This front half of a child's tabletop tablet carries the works. 30,000 a year, shipped at −20 °C. Datum: display centre, X across, Y up, Z forward from the rear half's edge; mm.
- Shared edge: head 224 wide, Y 73.5 to −87; base 126 wide at its foot, Y −113.7. Rear lip: 1 wide, 1.2 high, 1.3 inside the skin. 2.6 screws: (±94.5, 37), (±33, 57), (±51.8, −91.1), landing at Z −7.
- Touch glass 215 × 140 × 1 on 0.5 foam, front at Z 7. Display 165 × 100; picture centred at Y 2.5.
- 2.2 screws: straps X −56, −14, 56, Y ±53.3, Z −2.3; ears (±72, 59), (±91, 47.5), Z −1.6; key board (±28.5, −70/−104), Z −6.5.
- Keys: 11.2 × 9 ovals (±37.6, −94.8), 13 × 10.2 (±19.4, −94.8); leaves (0, −91), (±4.9, −100.4). Microphone Y −79; camera Y 60.
- Keys and ears pass on 90 N each.

Almost everything mounts from behind and shows in front, so I draw the whole shell along Z. Window, key openings, bosses and locating ribs then come from a two-part mould without slides. ABS, injection moulded, suits 30,000 a year and takes tapping screws.

The wall is 2.4 mm. The glass lies on a 1.6 mm ledge, in a seat with 0.7 mm of room all round. At −20 °C the seat closes by 108 mm × 43 K × 81 × 10⁻⁶ = 0.38 mm a side, and I allow 0.25 mm more for scatter.

The display's locating ribs follow the same sum. At −20 °C they close on its steel frame by 82.5 mm × 43 K × 78 × 10⁻⁶ = 0.28 mm a side, and 0.25 mm of scatter makes that 0.53 mm. So they leave it 0.55 mm a side; a gap of 0.25 mm would squeeze it by 0.28 mm a side. A display that sits 0.55 mm to one side still shows its whole picture, as the window has 0.9 mm to spare at each side.

Each screw boss is cored down to the wall, which avoids a thick root that would sink on the face. Bosses for the small screws are 4.6 mm across, for the large ones 5.4 mm.

The key panel is hollowed to a 125 mm radius outside and flat inside, so that all keys bear on one plane. It is about 2 mm thick at the ovals. Key openings clear the caps by 0.25 mm. The rebate gives the rear lip 0.2 mm of room.

CAD program (CadQuery, mm):

```python
"""Front shell."""

import math
import cadquery as cq

LEAN = 12
FLOOR_Y = -113.7
WALL = 2.4
DRAFT = 0.6
FIT = 0.1
LEAD_IN = 0.4
CREASE_R = 1.5
FACE_Z = 7
SEAM = [(0, -87), (25, -85), (52, -78.5), (79, -63.5), (96.5, -45.5), (108, -22), (112, 3), (110, 22), (103, 42), (92, 58.5), (80, 66), (60, 69.8), (30, 72.6), (0, 73.5)]
BEZEL = [(0, -80.5), (24, -79), (50, -73), (76, -60.5), (94.3, -44), (105.7, -21.7), (110, 3), (108.2, 22), (101, 41.6), (90.4, 57.2), (79.3, 64.2), (59.7, 67), (30, 69), (0, 69.6)]
GLASS = [(0, -73.7), (24, -72.5), (48, -68.4), (71, -59.7), (92, -43), (103.7, -22), (108.3, 3), (106.5, 22.5), (99, 41.5), (89, 55.7), (78.5, 62.3), (59, 64.8), (30, 66.9), (0, 67.6)]
RIM_ANGLES = (0, 15, 30, 45, 60, 75, 86)
BASE = [(-118, 63.5, 84), (-108, 62, 84.6), (-98, 59.3, 84.2), (-88, 55.8, 82), (-78, 52.2, 76.8), (-68, 49, 68.3), (-58, 46, 56.8), (-48, 43, 42)]
SOLE_R = 4
PANEL_R, PANEL_Y, PANEL_Z, PANEL_EDGE_R = 125, -82, 3.9, 3.3
LIP_IN = 1.3
LIP_H = 1.2
LIP_GAP = 0.2
SMALL_PILOT = 1.75
SMALL_BOSS = 4.6
LARGE_PILOT = 2.05
LARGE_BOSS = 5.4
WELLS = [(94.5, 37), (51.8, -91.1)]
WELLS += [(33, 57)]  # beside the ring on the rear half's back, so that a driver passes it
WELL_Z = -7
PIN_D = 2
PIN_PROUD = 1.2
GLASS_T = 1
LEDGE_T = 1.6
TAPE_T = 0.5
BED_Z = FACE_Z - GLASS_T - TAPE_T
LEDGE_Z = BED_Z - LEDGE_T
DISPLAY_W, DISPLAY_H, DISPLAY_T, WINDOW_W, WINDOW_H = 165, 100, 3.5, 156, 88  # 7-inch 1024 x 600 panel
WINDOW_Y = 2.5  # the panel's 154.2 x 85.9 active area has a border of 4.5 above and 9.6 below
GASKET_T, DISPLAY_GAP, RIB_T, RIB_H = 1, 0.55, 1.2, 3  # the ribs close on the display by 0.28 a side at -20 C, and scatter takes 0.25
FOAM_LEFT = 0.7  # the share of its thickness that foam keeps when it is fitted
DISPLAY_Z = LEDGE_Z - GASKET_T * FOAM_LEFT - DISPLAY_T
STRAP_X = (-56, -14, 56)
STRAP_Y = 53.3
STRAP_GAP = 2
STRAP_Z = DISPLAY_Z - STRAP_GAP
MIC_Y, MIC_HOLE = -79, 1.2
BOOT_D = 6
BOOT_H = 2.6
BOOT_MOUTH = 2.8
CAMERA_Y = 60
CAMERA_W = 8
CAMERA_HOLE = 4.4
TOUCH_Y, TOUCH_SLOT = -58, (12, 3)
EAR_T = 3
EAR = [(65.6, 69.2), (73, 70.6), (81, 71.7), (88.5, 72.3), (94, 72.2), (97.6, 70.8), (99.6, 67.5), (101.1, 62), (102.4, 53), (103, 42.5)]
EAR_PINS = [(72, 59), (91, 47.5)]
EAR_Z = -EAR_T / 2 - FIT
EAR_BOARD, EAR_BOARD_PIN = (30, 12.4, 1), (12.5, -6.6)
KEY_Y = -94.8
KEY_GAP = 0.25
BROW_Y, BROW_IN, BROW_R, BROW_DEPTH = -88, 0.8, 1.5, 0.2  # the shallow mark over each oval key
OVALS = {"outer": (11.2, 9), "inner": (13, 10.2)}
LEAVES = {"top": [(-9, -0.9), (0, 4), (9, -0.9), (0, -5.2)], "petal": [(4.8, 6.3), (3, -1.8), (-3.5, -7.4), (-3.8, 2.2)]}
LEAF_TIP_R, LEAF_FLANK_R = 1.5, {"top": 6, "petal": 8}
KEY_AT = {"outer": (37.6, KEY_Y), "inner": (19.4, KEY_Y), "top": (0, -91), "petal": (4.9, -100.4)}
KEYS = {"volume up": ("outer", -1), "voice": ("inner", -1), "power": ("top", 1), "home": ("petal", -1), "menu": ("petal", 1), "back": ("inner", 1), "volume down": ("outer", 1)}
KEY_SEAT_Z = 2.5
KEY_SEAT_TILT = 6
KEY_STEM_Z = -1.1
TACT_H = 5.1
KEY_FREE = 0.3  # from stem to plunger: with all scatter one way (0.5) a switch is still 0.1 short of its earliest make
KEY_BOARD = (89, 42, 1.6)
KEY_BOARD_Z = KEY_STEM_Z - KEY_FREE - TACT_H
KEY_BACK = KEY_BOARD_Z - KEY_BOARD[2]
KEY_SCREW_X, KEY_SCREW_Y, KEY_PIN = 28.5, (-70, -104), (36, -68.5)
KEY_SCREWS = [(KEY_SCREW_X, y) for y in KEY_SCREW_Y]
MAIN_X = (STRAP_X[1] + STRAP_X[2]) / 2
FLEXES = {"display": (30, 41, 0, 90), "touch": (6, 5, -36, 0), "camera": (16, MAIN_X, 36, 180)}
TOUCH_X = MAIN_X - FLEXES["touch"][1]
FAR = 100
COS = math.cos(math.radians(LEAN))


def both(points):
    """The points and their mirror images across the middle."""
    return [(side * p[0], *p[1:]) for p in points for side in (1, -1)]


def key_seat():
    """The sloping inside of the key panel, on which the keys' flanges bear."""
    tilt = math.radians(KEY_SEAT_TILT)
    return cq.Plane(origin=(0, KEY_Y, KEY_SEAT_Z), xDir=(1, 0, 0), normal=(0, math.sin(tilt), math.cos(tilt)))


def cone(x, y, z, r1, r2, height, way=1):
    return cq.Solid.makeCone(r1, r2, height, cq.Vector(x, y, z), cq.Vector(0, 0, way))


def post(x, y, d, tip, root):
    """A drafted round boss or pin, d across at its tip."""
    grow = abs(root - tip) * math.tan(math.radians(DRAFT))
    return cone(x, y, tip, d / 2, d / 2 + grow, abs(root - tip), math.copysign(1, root - tip))


def bore(x, y, d, z0, z1):
    return cq.Solid.makeCylinder(d / 2, abs(z1 - z0), cq.Vector(x, y, min(z0, z1)), cq.Vector(0, 0, 1))


def pilot(x, y, d, start, end):
    """The cored hole for a tapping screw, d across at half its depth, with its lead-in."""
    depth, way = abs(end - start), math.copysign(1, end - start)
    grow = depth / 2 * math.tan(math.radians(DRAFT))
    return cone(x, y, start, d / 2 + grow, d / 2 - grow, depth, way).fuse(cone(x, y, start, d / 2 + 0.4, d / 2, 0.5, way))


def pin(x, y, face, root):
    """A locating pin that rises from root through a part whose far side is at face, with a pointed tip."""
    way = math.copysign(1, face - root)
    shoulder = face + way * (PIN_PROUD - 2 * LEAD_IN)
    return post(x, y, PIN_D, shoulder, root).fuse(cone(x, y, shoulder, PIN_D / 2, PIN_D / 2 - LEAD_IN, 2 * LEAD_IN, way))


def mouth(x, y, d, z, way):
    """The lead-in of a bore that opens at z and runs along Z in that way."""
    return cone(x, y, z - way * FIT, d / 2 + LEAD_IN + FIT, d / 2 - FIT, LEAD_IN + 2 * FIT, way)


def group(solids):
    return cq.Workplane("XY").newObject(solids)


def whole(half):
    return half + [(-x, y) for x, y in half[-2:0:-1]]


def chords(points):
    """The running length of the polyline through the points."""
    lengths = [0.0]
    for a, b in zip(points, points[1:]):
        lengths.append(lengths[-1] + math.dist(a, b))
    return lengths


KNOTS = chords(whole(SEAM) + SEAM[:1])


def loop(half, z=0):
    points = [cq.Vector(x, y, z) for x, y in whole(half)]
    return cq.Wire.assembleEdges([cq.Edge.makeSpline(points, periodic=True, parameters=KNOTS)])


def inset(half, by):
    curve = loop(half).Edges()[0]
    ways = [curve.tangentAt(knot, mode="parameter") for knot in KNOTS[: len(half)]]
    return [(x - by * way.y if x else 0, y + by * way.x) for (x, y), way in zip(half, ways)]


def prism(wire, height):
    return cq.Solid.extrudeLinear(wire, [], cq.Vector(0, 0, height))


def rim(wall=0, height=FACE_Z):
    """The front of the head: a quarter ellipse from the seam to the flat round the glass."""
    foot, crest, last = inset(SEAM, wall), inset(BEZEL, wall / 2), math.radians(RIM_ANGLES[-1])
    sections = []
    for angle in map(math.radians, RIM_ANGLES):
        k = (1 - math.cos(angle) + angle / 20) / (1 - math.cos(last) + last / 20)
        sections.append(loop([(x + (u - x) * k, y + (v - y) * k) for (x, y), (u, v) in zip(foot, crest)], height * math.sin(angle) / math.sin(last)))
    return cq.Solid.makeLoft(sections)


def base_rows(grow):
    rows = []
    for i, (y, half, _) in enumerate(BASE):
        a, b = BASE[max(i - 1, 0)], BASE[min(i + 1, len(BASE) - 1)]
        rows.append((y, half + grow * math.hypot(1, (b[1] - a[1]) / (b[0] - a[0]))))
    return rows


def apron_outline(wall=0, z=0):
    """The base as it is cut by the seam."""
    floor, r = FLOOR_Y + wall / COS, SOLE_R - wall
    points = [(half, y) for y, half in base_rows(-wall)[:-2]]
    knots = chords(points)
    side = cq.Edge.makeSpline([cq.Vector(x, y, z) for x, y in points], parameters=knots)

    # where the round of the sole's corner runs into the side
    low, high = knots[0], knots[-1]
    for _ in range(50):
        middle = (low + high) / 2
        centre_y = side.positionAt(middle, mode="parameter").y + r * side.tangentAt(middle, mode="parameter").x
        if centre_y < floor + r:
            low = middle
        else:
            high = middle
    way = side.tangentAt(low, mode="parameter")
    side = side.trim(low, knots[-1])

    start, end = side.startPoint(), side.endPoint()
    heel = cq.Vector(start.x - r * way.y, floor, z)
    corner = cq.Edge.makeTangentArc(heel, cq.Vector(1, 0, 0), start)
    sole = cq.Edge.makeLine(cq.Vector(-heel.x, floor, z), heel)
    top = cq.Edge.makeLine(end, cq.Vector(-end.x, end.y, z))
    return cq.Wire.assembleEdges([sole, corner, side, top, side.mirror("YZ"), corner.mirror("YZ")])


def seam_block(wall, height):
    return cq.Workplane(obj=prism(apron_outline(wall), height)).union(prism(loop(inset(SEAM, wall)), height))


def apron(wall=0):
    """The front of the base, before the key panel cuts it."""
    return cq.Workplane(obj=cq.Solid.makeLoft([apron_outline(wall), apron_outline(wall + 0.2, FACE_Z + 3)]))


def panel_hollow(rise=0):
    """What lies before the concave key panel."""
    return cq.Workplane("YZ", origin=(-FAR, PANEL_Y, PANEL_Z + PANEL_R)).circle(PANEL_R - rise).extrude(2 * FAR)


def front_skin():
    head = rim()
    side = next(f for f in head.Faces() if f.geomType() != "PLANE")

    def crease(edge):
        """The edges where the base runs into the head."""
        mid = edge.positionAt(0.5)
        return 0.1 < mid.z < FACE_Z - 1 and mid.y < BASE[-1][0] and abs(mid.x) > 1 and cq.Vertex.makeVertex(mid.x, mid.y, mid.z).distance(side) < 0.01

    return (
        apron()
        .cut(panel_hollow())
        .faces("%CYLINDER")
        .edges("not >Y")
        .fillet(PANEL_EDGE_R)
        .union(head)
        .edges()
        .filter(crease)
        .fillet(CREASE_R)
    )


def front_room():
    above = cq.Workplane(key_seat()).rect(2 * FAR, 2 * FAR).extrude(FAR)
    return apron(WALL).cut(above).union(rim(WALL, LEDGE_Z))


def ear_notches(gap=FIT):
    """Where the ears pass through the seam."""
    left, low = EAR[0][0] - gap, EAR[-1][1] - gap
    return (
        cq.Workplane("XY")
        .polyline([(left, 59), (86, 56), (89, low), (115, low), (115, 80), (left, 80)])
        .close()
        .extrude(EAR_T / 2 + gap, both=True)
        .mirror("YZ", union=True)
    )


def key_hole(kind, side):
    height = FACE_Z + 2
    if kind in OVALS:
        hole = cq.Workplane("XY").ellipse(OVALS[kind][0] / 2 + KEY_GAP, OVALS[kind][1] / 2 + KEY_GAP).extrude(height)
    else:
        tip, crest, other, heel = [(side * x, y) for x, y in LEAVES[kind]]
        hole = (
            cq.Workplane("XY")
            .moveTo(*tip)
            .threePointArc(crest, other)
            .lineTo(*heel)
            .close()
            .offset2D(KEY_GAP, "intersection")
            .extrude(height)
        )
        for corner, r in ((tip, LEAF_TIP_R), (other, LEAF_TIP_R), (heel, LEAF_FLANK_R[kind])):
            nearest = cq.selectors.NearestToPointSelector((*corner, height / 2))
            hole = hole.edges("|Z").edges(nearest).fillet(r + KEY_GAP)
    return hole.translate((side * KEY_AT[kind][0], KEY_AT[kind][1], 0))


def frame(y, width, height):
    """Ribs on the ledge that locate a module."""
    ribs = (
        cq.Workplane("XY", origin=(0, y, LEDGE_Z))
        .rect(width + 2 * RIB_T, height + 2 * RIB_T)
        .extrude(-RIB_H)
        .edges("|Z")
        .fillet(RIB_T)
        .cut(cq.Workplane("XY", origin=(0, y, LEDGE_Z)).rect(width, height).extrude(-RIB_H))
    )
    return ribs.newObject(ribs.faces("<Z").val().innerWires()[0].Edges()).chamfer(LEAD_IN)


def brows():
    length = BROW_Y - KEY_Y + BROW_R
    marks = cq.Workplane("XY")
    for kind, (width, _) in OVALS.items():
        marks = marks.pushPoints(both([(KEY_AT[kind][0], BROW_Y - length / 2)])).rect(width - 2 * BROW_IN, length)
    return marks.extrude(FACE_Z).edges("|Z").fillet(BROW_R).intersect(panel_hollow(-BROW_DEPTH))


def seat_z(y):
    return KEY_SEAT_Z + (KEY_Y - y) * math.tan(math.radians(KEY_SEAT_TILT))


def boss_foot(y):
    """The inside of the front shell: the ledge in the head, the key panel in the base."""
    return LEDGE_Z if y > MIC_Y else seat_z(y)


def ear_board_place(side):
    (x0, y0), (x1, y1) = EAR_PINS
    angle = math.degrees(math.atan2(y1 - y0, x1 - x0))
    return cq.Location(cq.Vector(side * (x0 + x1) / 2, (y0 + y1) / 2, EAR_Z - EAR_BOARD[2]), cq.Vector(0, 0, 1), side * angle)


def make_front_shell():
    straps = [(x, side * STRAP_Y) for x in STRAP_X for side in (1, -1)]
    root = LEDGE_Z + 0.5
    room = (
        front_room()
        .cut(frame(0, DISPLAY_W + 2 * DISPLAY_GAP, DISPLAY_H + 2 * DISPLAY_GAP))
        .cut(frame(CAMERA_Y, CAMERA_W + 2 * FIT, CAMERA_W + 2 * FIT))
        .cut(bore(0, MIC_Y, BOOT_D + 2 * RIB_T, LEDGE_Z - BOOT_H, root))
    )
    shell = front_skin().cut(room)

    # rebate for the rear shell's lip, notches for the ears
    rebate = seam_block(LIP_IN - LIP_GAP, LIP_H + LIP_GAP).cut(seam_block(WALL + 3 * FIT, LIP_H + LIP_GAP))
    shell = shell.cut(rebate).cut(ear_notches())

    # seat of the glass, window, and the openings that the glass covers
    openings = (
        cq.Workplane("XY", origin=(0, 0, LEDGE_Z - 1))
        .moveTo(0, WINDOW_Y)
        .rect(WINDOW_W, WINDOW_H)
        .extrude(FACE_Z)
        .edges("|Z")
        .fillet(1)
        .moveTo(0, CAMERA_Y)
        .circle(CAMERA_HOLE / 2)
        .moveTo(TOUCH_X, TOUCH_Y)
        .slot2D(*TOUCH_SLOT)
        .extrude(FACE_Z)
    )
    shell = (
        shell.cut(prism(loop(GLASS, BED_Z), 2 * GLASS_T))
        .cut(openings)
        .cut(bore(0, MIC_Y, BOOT_D - 0.08, LEDGE_Z - BOOT_H, LEDGE_Z))
        .cut(bore(0, MIC_Y, MIC_HOLE, 0, FACE_Z + 1))
        .cut(mouth(0, MIC_Y, BOOT_D - 0.08, LEDGE_Z - BOOT_H, 1))
        .cut(cone(0, MIC_Y, LEDGE_Z, BOOT_MOUTH / 2, MIC_HOLE / 2, FACE_Z - LEDGE_Z - 0.6))
    )
    for kind, side in KEYS.values():
        shell = shell.cut(key_hole(kind, side))
    shell = shell.cut(brows())

    # screw bosses, each cored down to the wall
    bosses = [(x, y, SMALL_BOSS, SMALL_PILOT, STRAP_Z, LEDGE_Z) for x, y in straps]
    bosses += [(x, y, SMALL_BOSS, SMALL_PILOT, EAR_Z, LEDGE_Z + 0.6) for x, y in both(EAR_PINS)]
    bosses += [(x, y, SMALL_BOSS, SMALL_PILOT, KEY_BOARD_Z, boss_foot(y)) for x, y in both(KEY_SCREWS)]
    bosses += [(x, y, LARGE_BOSS, LARGE_PILOT, WELL_Z, boss_foot(y)) for x, y in both(WELLS)]
    shell = (
        shell.union(group([post(x, y, d, tip, end + 0.5) for x, y, d, _, tip, end in bosses]))
        .union(group([bore(x, y, SMALL_BOSS + 1.4, -EAR_Z, root) for x, y in both(EAR_PINS)]))
        .cut(group([pilot(x, y, d, tip, end - 0.1) for x, y, _, d, tip, end in bosses]))
    )

    # pins for the key board and the ear boards
    pins = [pin(x, y, KEY_BACK, root) for x, y in both([KEY_PIN])]
    for side in (1, -1):
        for x, y in both([EAR_BOARD_PIN]):
            at = (ear_board_place(side) * cq.Location(cq.Vector(x, y, 0))).toTuple()[0]
            pins.append(pin(*at, root))
    return shell.union(group(pins))


result = make_front_shell()
```
